The rotor shaft of a direct-drive dial table carries 10 kg and turns with up to 18 N m. Measured down from its top face, a crossed-roller bearing with 80 mm bore lies from 13 to 35 mm, its inner ring fixed by ten M5 threads on a 97 mm circle. A motor rotor with 70 mm bore lies from 47 to 73 mm. An encoder ring lies from 93.75 to 102.25 mm; its bore is a 15° taper, 50 mm at the lower end, and six M3 screws on a 62 mm circle draw it up and true it. On top sits a disc with a 112 mm pilot bore, four M5 screws on an 80 mm circle and one 6 mm dowel, 20 mm off centre both ways. Bearing, rotor and ring must run true to each other. The need is 12 a year.

Running true calls for turning the seats in one chucking, so the diameters fall from the top: 112 mm flange, 80 mm bearing seat, 70 mm rotor seat, then the cone. Bearing, rotor and ring all slide on from below, and the step at 47 mm stops the rotor.

C45 steel expands like the bearing and takes small threads well. The rotor is bonded. At 18 N m the joint sees 18 000 / 35 / (π × 70 × 26) = 0.09 MPa, which is very little for an adhesive.

The shoulder above the cone stays 0.5 mm clear of the encoder ring. The ring therefore seats on the taper alone, and its six screws can tilt it true.

The flange is 13 mm thick, which leaves 7.6 mm under the sunk heads of the bearing's screws. It also holds the disc's threads and dowel. A 30 mm bore runs right through.

The part in FreeCAD (millimetres):

```python
"""Spindle, upright, with its top face at z = 111; a depth below that face is 111 - z."""

import FreeCAD as App
import Part
from FreeCAD import Vector
from math import cos, radians, sin, tan

PITCH = {3: 0.5, 4: 0.7, 5: 0.8, 6: 1, 8: 1.25, 10: 1.5, 20: 2.5}
CORE = {3: 2.5, 4: 3.3, 5: 4.2, 6: 5, 8: 6.8, 10: 8.5, 20: 17.5}
CLEAR = {3: 3.4, 4: 4.5, 5: 5.5, 6: 6.6, 8: 9, 10: 11}
SINK = {3: (6.5, 3.4), 4: (8, 4.4), 5: (10, 5.4), 6: (11, 6.4), 8: (15, 8.6), 10: (18, 10.6)}
LEAD_IN = 0.5
READ_HEAD = (36, 10, 13)
DISC_HOLES = 80
C_FLOOR = 8
ROLLER = (80, 165, 22, 97, 148)  # RU124X: bore, outside, width, inner and outer bolt circle
ROLLER_BOLTS = 10
C_ROLLER_Z = 76
ROTOR = (94, 70, 38, 64)
C_RING_H, C_TRACK_Z = 8.5, C_FLOOR + READ_HEAD[1] / 2  # the encoder ring's track lies level with the middle of its heads
C_RING = (75, 50, C_TRACK_Z - C_RING_H / 2, C_TRACK_Z + C_RING_H / 2)  # outside, bore, from, to
C_TAPER, C_RING_BOLTS, C_RING_SHOULDER = 15, (6, 62), C_RING[3] + 0.5  # the encoder ring is drawn onto a cone and trued by its screws
SPINDLE_FLANGE, SPINDLE_TOP, SPINDLE_BORE, C_DOWEL = 112, 111, 30, (20, 20)
UP, DOWN = Vector(0, 0, 1), Vector(0, 0, -1)


def circle_of(count, d, z=0, start=0):
    angles = [radians(start + 360 * k / count) for k in range(count)]
    return [Vector(d / 2 * cos(a), d / 2 * sin(a), z) for a in angles]


def drill(part, places, d, depth, direction=DOWN):
    return part.cut([Part.makeCylinder(d / 2, depth, place, direction) for place in places])


def tap(part, places, m, depth, direction=DOWN):
    """Blind thread over a tap drill that runs three pitches deeper."""
    part = drill(part, places, m, depth, direction)
    return drill(part, places, CORE[m], depth + 3 * PITCH[m], direction)


def dowel_hole(part, places):
    """Reamed 6 H7, over a drill that runs a little deeper."""
    part = drill(part, places, 6, 8)
    return drill(part, places, 5.8, 9)


def counterbore(part, places, m, depth):
    part = drill(part, places, CLEAR[m], depth)
    return drill(part, places, *SINK[m])


def spin(profile):
    points = [Vector(x, 0, z) for x, z in profile]
    face = Part.Face(Part.makePolygon(points + points[:1]))
    return face.revolve(Vector(0, 0, 0), UP, 360)


ROLLER_TOP = C_ROLLER_Z + ROLLER[2]
ROLLER_IN = circle_of(ROLLER_BOLTS, ROLLER[3], SPINDLE_TOP, 90 / ROLLER_BOLTS)
C_RING_SCREWS = circle_of(*C_RING_BOLTS, C_RING_SHOULDER)
C_CONE = [(C_RING[1] / 2 + (z - C_RING[2]) * tan(radians(C_TAPER)), z) for z in (C_RING[2] - 1, C_RING_SHOULDER)]
SPINDLE_OUT = [*C_CONE, (ROTOR[1] / 2 - LEAD_IN, C_RING_SHOULDER), (ROTOR[1] / 2, C_RING_SHOULDER + LEAD_IN), (ROTOR[1] / 2, ROTOR[3]),
               (ROLLER[0] / 2 - 1, ROTOR[3]), (ROLLER[0] / 2, ROTOR[3] + 1), (ROLLER[0] / 2, ROLLER_TOP),
               (SPINDLE_FLANGE / 2 - 0.02, ROLLER_TOP), (SPINDLE_FLANGE / 2 - 0.02, SPINDLE_TOP - 1), (SPINDLE_FLANGE / 2 - 1, SPINDLE_TOP)]


def make_spindle():
    spindle = spin([*SPINDLE_OUT, (SPINDLE_BORE / 2, SPINDLE_TOP), (SPINDLE_BORE / 2, SPINDLE_OUT[0][1])])
    spindle = counterbore(spindle, ROLLER_IN, 5, SPINDLE_TOP - ROLLER_TOP)
    spindle = tap(spindle, circle_of(4, DISC_HOLES, SPINDLE_TOP), 5, 8)
    spindle = dowel_hole(spindle, [Vector(*C_DOWEL, SPINDLE_TOP)])
    return tap(spindle, C_RING_SCREWS, 3, 6, UP)


result = make_spindle()
Part.show(result)
```
